- Carries a robot track's drive beside its carriage. 40 a year; indoors.
- Datum: carriage's middle, top face; outward is −y.
- Carriage: a recess 20 deep from x = 410, y = −310, supporting out to y = −455; M12 threads at x = 440, 510, 650, y = −395, −345. For x below 410 the carriage ends at y = −510. Its right end is at x = 680.
- The drive must shift 1 inward and 8 outward.
- Reducer: axis (570, −534.7), body 142 square, hung from M10 screws ±100, ±55 from the axis.
- M8: cable post (195, −625), (385, −625), (385, −735); adjuster (557 and 603, −335); earth (420, −715).
- M6, guard: (473 and 667, −725), (535 and 605, −428).
- Oil tube, 4 mm: (652, −516).
- Three M10 lifting eyes.
- Peak tooth force, 118 below the plate's middle: 8.9 kN along x, 3.4 outward, 3.2 vertical.

The plate is 20 thick, so it fills the recess and its top lies flush with the carriage. It is L-shaped: one leg laps the carriage, the other makes a shelf for the cable post. A 146 mm window lets the reducer through with 2 mm all round.

Six slots, 13.5 wide and 9 between centres, give the shift. The outline keeps 5 mm from the carriage's edges, except at the right end, where both stop at x = 680.

The narrow strip beside the window, 37 wide, is the weak place. The tooth force rolls the drive with 8.9 × 118 = 1,050 N m, or 5.2 kN on each side's screws. With half the outward push, that makes 5.2 × 73 + 3.4 × 118/2 = 580 N m at its root, about 235 N/mm² if the strip works alone. It's worse 18 further out, where the inner M10 thread leaves only 27 of the width: the outer screw, 110 beyond, brings 5.2/2 × 110 + 3.4 × 118/2 = 490 N m there, about 270 N/mm². S235 this thick yields at 225, so it's S355, which yields at 345.

Outline and window are laser cut. Both faces are then milled. The underside lies on the carriage and takes the reducer's hangers, so it sets how square the pinion stands to its rack; the top is milled too, to keep the plate flat. Slots and threads follow in the same datum.

CAD program (build123d, mm):

```python
"""Drive plate. x and y run from the carriage's middle; z = 0 is the plate's underside, 20 below the carriage's top face."""

import math
from build123d import *

PLATE = 20
MODULE = 3
TOOTH_PITCH = 10
RACK_TIP_Y = 490
PINION_TEETH, FELT_TEETH = 30, 18  # 300 mm a turn of the pinion, so 1 m/s is 2000 rpm at the motor, before its 10:1 reducer
PINION_R, FELT_R = (teeth * TOOTH_PITCH / math.tau for teeth in (PINION_TEETH, FELT_TEETH))
CARRIAGE_L = 1360
CARRIAGE_W = 1020
HOSE_HOLE = 8
DRIVE_X, DRIVE_Y = 570, MODULE - RACK_TIP_Y - PINION_R
FELT_X, FELT_Y = 652, MODULE - RACK_TIP_Y - FELT_R  # on the right, where it stays on the rack from stop to stop
SHELF_X, SHELF_Y = 170, -752
LAP_X = 415
LAP_Y = -315
LAP_PLAY = 5
DRIVE_SCREWS = [(x, y) for x in (440, 510, 650) for y in (-395, -345)]
SLOT_IN, SLOT_OUT = 1, 8  # drawn back, the pinion is 2 clear of the rack and the carriage can be pushed
DRIVE_SLOTS = [(x, y + (SLOT_OUT - SLOT_IN) / 2) for x, y in DRIVE_SCREWS]
LIFTING_THREADS = [(430, -545), (580, -390), (630, -700)]  # M10 for eyebolts, round the drive's centre of mass
REDUCER_SEAT, HANGER, HANGER_SCREWS, WINDOW = (220, 160), (140, 20, 50), 110, 146  # the reducer hangs low, with the mesh 28 from its shaft's shoulder
HANGER_PITCH = REDUCER_SEAT[0] - HANGER[1]
LUG_SCREWS = 46
LUG_X = 580
LUG_YS = (-335, -275)
GUARD_L = 220
GUARD_W = 310
GUARD_T = 1.5
GUARD_Y = -595
GUARD_SCREW_IN = 13
GUARD_SCREW_PITCH = 260
HOOD_SCREW_PITCH = 70
HOOD_Y = (GUARD_W - GUARD_T) / 2
CARRIAGE_EARTH = (420, -715)
BRACKET_X = 270
BRACKET_Y = -695
BRACKET_SCREWS = [(-75, 70), (115, 70), (115, -40)]
CLEAR = {5: 5.5, 6: 6.6, 8: 9, 10: 11, 12: 13.5, 16: 17.5, 20: 22}
EDGE_BREAK = 0.25


def grid(dx, dy, x=0, y=0):
    """The corners of a rectangle about x, y; two points if one side is 0."""
    return sorted({(x + i * dx / 2, y + j * dy / 2) for i in (-1, 1) for j in (-1, 1)})


def rims(part):
    """The edges of a plate's underside and top."""
    levels = part.edges().group_by(Axis.Z)
    return levels[0] + levels[-1]


def guard_screws():
    front = grid(GUARD_L - 2 * GUARD_SCREW_IN, 0, DRIVE_X, GUARD_Y - GUARD_SCREW_PITCH / 2)
    return front + grid(HOOD_SCREW_PITCH, 0, DRIVE_X, GUARD_Y + HOOD_Y + GUARD_SCREW_IN)


def drive_plate_threads():
    return {
        6: guard_screws(),
        8: grid(LUG_SCREWS, 0, LUG_X, LUG_YS[0]) + [(BRACKET_X + x, BRACKET_Y + y) for x, y in BRACKET_SCREWS] + [CARRIAGE_EARTH],
        10: grid(HANGER_PITCH, HANGER_SCREWS, DRIVE_X, DRIVE_Y) + LIFTING_THREADS,
    }


right, edge = CARRIAGE_L / 2, -CARRIAGE_W / 2 - LAP_PLAY
with BuildPart() as plate:
    with BuildSketch() as outline:
        Polygon((SHELF_X, SHELF_Y), (right, SHELF_Y), (right, LAP_Y), (LAP_X, LAP_Y), (LAP_X, edge), (SHELF_X, edge), align=None)
        with Locations((DRIVE_X, DRIVE_Y)):
            Rectangle(WINDOW, WINDOW, mode=Mode.SUBTRACT)
        fillet(outline.vertices(), 8)
    extrude(amount=PLATE)
    chamfer(rims(plate), EDGE_BREAK)
    with BuildSketch():
        with Locations(*DRIVE_SLOTS):
            SlotCenterToCenter(SLOT_IN + SLOT_OUT, CLEAR[12], rotation=90)
    extrude(amount=PLATE, mode=Mode.SUBTRACT)
    for d, points in (*drive_plate_threads().items(), (HOSE_HOLE, [(FELT_X, FELT_Y)])):
        with Locations(*points):
            Hole(d / 2)

result = plate.part
```
